Above each drive wheel of a transport robot we need a shelf over the wheel bay that carries the side skirt. One part should serve both sides, turned by 180 degrees.

Heights are from the floor, x from the machine's middle plane, y forward from mid-length.

- Inner support: the frame's vertical wall at x = 96.
- Ribs from above: lower edges at height 172, from x = 96 to 219, at y = -140, 0 and 140. Each has a notch in its lower edge at x = 156, 13 mm wide and 9 mm high, which leaves room for a nut and the end of a stud.
- Skirt: seats at x = 284, with M5 screws at y = ±135, height 160.
- Rubber buffer with M6 stud: hangs below at x = 156, y = 0, and pushes up with 750 N when the wheel's rocker reaches its stop.
- Rocker spring: upright, 32 mm in diameter, at x = 156, y = -92, passing from height 137 to 212.
- Safety scan plane: height 199, to stay free.

800 a year, dry indoor use.

One bend gives both faces the job needs: a level shelf and a flange for the skirt. So I cut it by laser from 2 mm S235 and fold it once. Steel welds directly to the frame wall and the ribs.

The top lies at 172, against the ribs and 27 mm below the scan plane. The outer flange hangs 24 mm down at x = 284, with clinch nuts for the skirt's screws. The length is 310 mm, 14 mm past the outer ribs.

The spring has to pass through, so there is a window of 90 x 100 mm round it. A second one mirrors it at the front, because the part is turned on the other side. Between them stays a 50 mm band with the buffer's nut. The middle rib stands right above it and takes the 750 N, so the thin sheet hardly bends.

CAD program (build123d, mm):

```python
"""Side shelf. The floor of the scan slot above a drive wheel; the side skirt is screwed to its flange."""

import math
from build123d import *

LEFT = (-1, 0, 0)
BOTH = (1, -1)
WIDTH = 580
SKIN = 3
SIDE_SCREWS = [(-135, 160), (135, 160)]
DIMPLE = 3
ROCKER_X = 160
ROCKER_T = 8
BUFFER_X = ROCKER_X - ROCKER_T / 2
SHEET = 2
TUB_X = 96
SIDE_SHELF_Z = 172
SIDE_SHELF_L = 310
REAR_BUFFER_Y = 0
CLINCH_HOLE = {5: 6.4, 6: 8.7}


def outline(corners):
    """A face through corners (x, y) or (x, y, fillet radius)."""
    spots, ends, edges = [Vector(c[:2]) for c in corners], [], []
    for k, (p, corner) in enumerate(zip(spots, corners)):
        r = corner[2] if len(corner) > 2 else 0
        a, b = (spots[k - 1] - p).normalized(), (spots[(k + 1) % len(spots)] - p).normalized()
        half = math.radians(a.get_angle(b)) / 2
        ends.append((p + a * (r / math.tan(half)), p + b * (r / math.tan(half))))
        if r:
            edges.append(Edge.make_three_point_arc(ends[k][0], p + (a + b).normalized() * (r / math.sin(half) - r), ends[k][1]))
    edges += [Edge.make_line(ends[k - 1][1], ends[k][0]) for k in range(len(ends))]
    face = Face(Wire(edges))
    return face if face.normal_at().Z > 0 else -face


def inset(corners, by):
    """Anticlockwise corners moved inward, with their fillets."""
    moved = []
    for k, corner in enumerate(corners):
        p, r = Vector(corner[:2]), corner[2] if len(corner) > 2 else 0
        a, b = (p - Vector(corners[k - 1][:2])).normalized(), (Vector(corners[(k + 1) % len(corners)][:2]) - p).normalized()
        q = p + Vector(-a.Y - b.Y, a.X + b.X) * (by / (1 + a.dot(b)))
        moved.append((q.X, q.Y, r and r - by * math.copysign(1, a.cross(b).Z)))
    return moved


def folded(path, t):
    """The section of a sheet that lies left of the path and is bent at a radius of one thickness."""
    spots = [Vector(p) for p in path]
    ways = [(b - a).normalized() for a, b in zip(spots, spots[1:])]
    near = [path[0], *[(*p, 2 * t if a.cross(b).Z > 0 else t) for p, a, b in zip(path[1:], ways, ways[1:])], path[-1]]
    first, last = [(p.X - w.Y * t, p.Y + w.X * t) for p, w in ((spots[0], ways[0]), (spots[-1], ways[-1]))]
    far = [inset(near[k - 1:k + 2], t)[1] for k in range(1, len(near) - 1)]
    return outline([*near, last, *far[::-1], first])


def turned(profile):
    """The half section (radius, z) of a round piece."""
    return Plane.XZ * outline(profile)


def hole(at, along, d, depth, countersink=0):
    return {"at": tuple(at), "along": along, "d": d, "depth": depth, "countersink": countersink}


def drill(holes):
    """Cuts a table of holes into the piece being built."""
    tools = []
    for h in holes:
        r, sink = h["d"] / 2, h["countersink"] / 2
        mouth = [(sink, 0), (r, sink - r)] if sink else [(r, 0)]
        tools.append(Plane(h["at"], z_dir=h["along"]) * Solid.revolve(turned([(0, 0), *mouth, (r, h["depth"]), (0, h["depth"])]), 360, Axis.Z))
    add(tools, mode=Mode.SUBTRACT)


def grid(dx, dy, about=(0, 0)):
    """The corners of a hole pattern; a pitch of 0 gives a pair."""
    return [(about[0] + i * dx / 2, about[1] + j * dy / 2) for i in BOTH[:1 + bool(dx)] for j in BOTH[:1 + bool(dy)]]


edge = WIDTH / 2 - DIMPLE - SKIN
with BuildPart() as shelf:
    extrude(Plane.XZ * folded([(edge, SIDE_SHELF_Z - 24), (edge, SIDE_SHELF_Z), (TUB_X, SIDE_SHELF_Z)], SHEET), SIDE_SHELF_L / 2, both=True)
    with BuildSketch(Plane.XY.offset(SIDE_SHELF_Z)):
        with Locations(*grid(0, 150, (170, 0))):
            RectangleRounded(90, 100, 15)
        with Locations((BUFFER_X, REAR_BUFFER_Y)):
            Circle(CLINCH_HOLE[6] / 2)
    extrude(amount=-SHEET, mode=Mode.SUBTRACT)
    drill([hole((edge, y, z), LEFT, CLINCH_HOLE[5], SHEET) for y, z in SIDE_SCREWS])

result = shelf.part
```
